- 300 a year, for a hand-operated tool coupling near food that is rinsed daily.
- Pressed by a thumb, it moves an upright latch pin inward and so frees a locking ring.
- It slides in a radial 4.5 mm bore in a disc of 32 mm radius. All radii are from the disc's axis.
- The latch pin, 2.5 mm in diameter, is pressed across it. The pin stands at radius 21.2 when locked and must move in by 2.6 mm.
- The pin also runs in a slot in the disc, which stops it at both ends and takes the ring's side forces.
- Behind it lies a coil spring, 4.2 mm outside, standing on the bore's floor at radius 11.2. It is 7.2 mm long when locked and pushes with about 3 N, rising to about 7 N.

A small round part that slides wet and holds a press fit suits stainless steel, turned and parted off from bar.

At 4.44 mm it has 0.06 mm of play in the bore. The spring ends at radius 18.4, so the tail reaches 2.8 mm behind the pin. The other end stands 3 mm out of the rim: after the 2.6 mm stroke 0.4 mm still shows, so the thumb never has to push into the hole. That makes it 16.6 mm long.

The cross hole is reamed to 2.48 mm in a jig, for a press fit on the pin. It leaves about 1 mm of steel on each side, enough because the slot takes the ring's force. The pin also keeps the button from coming out, so it needs no shoulder. The outer edge is broken for the thumb, and the tail's edge leads it into the bore.

CAD program (CadQuery, mm):

```python
"""Release button. Origin on its cross hole; z outward."""

import cadquery as cq

EDGE = 0.4  # the outer edge, broken for the thumb
PRESS = 0.02  # pins m6 in holes reamed to 0.01
SLIP = 0.06  # play in the bore, on the diameter
PLAY = 0.3  # the chamfer that leads the tail into the bore
PLATE_D = 64
LATCH_R = 21.2
LATCH_PIN_D = 2.5
BUTTON_D, BUTTON_TAIL, BUTTON_PROUD = 4.5, 2.8, 3


def turned(*points):
    """The half section through (radius, z) points, to revolve about z."""
    return cq.Workplane("XZ").polyline(points).close()


r, end = (BUTTON_D - SLIP) / 2, PLATE_D / 2 + BUTTON_PROUD - LATCH_R
button = (
    turned((0, -BUTTON_TAIL), (r - PLAY, -BUTTON_TAIL), (r, PLAY - BUTTON_TAIL), (r, end - EDGE), (r - EDGE, end), (0, end))
    .revolve(360, (0, 0), (0, 1))
    .cut(cq.Workplane("XZ").circle((LATCH_PIN_D - PRESS) / 2).extrude(BUTTON_D / 2, both=True))
)

result = button
```
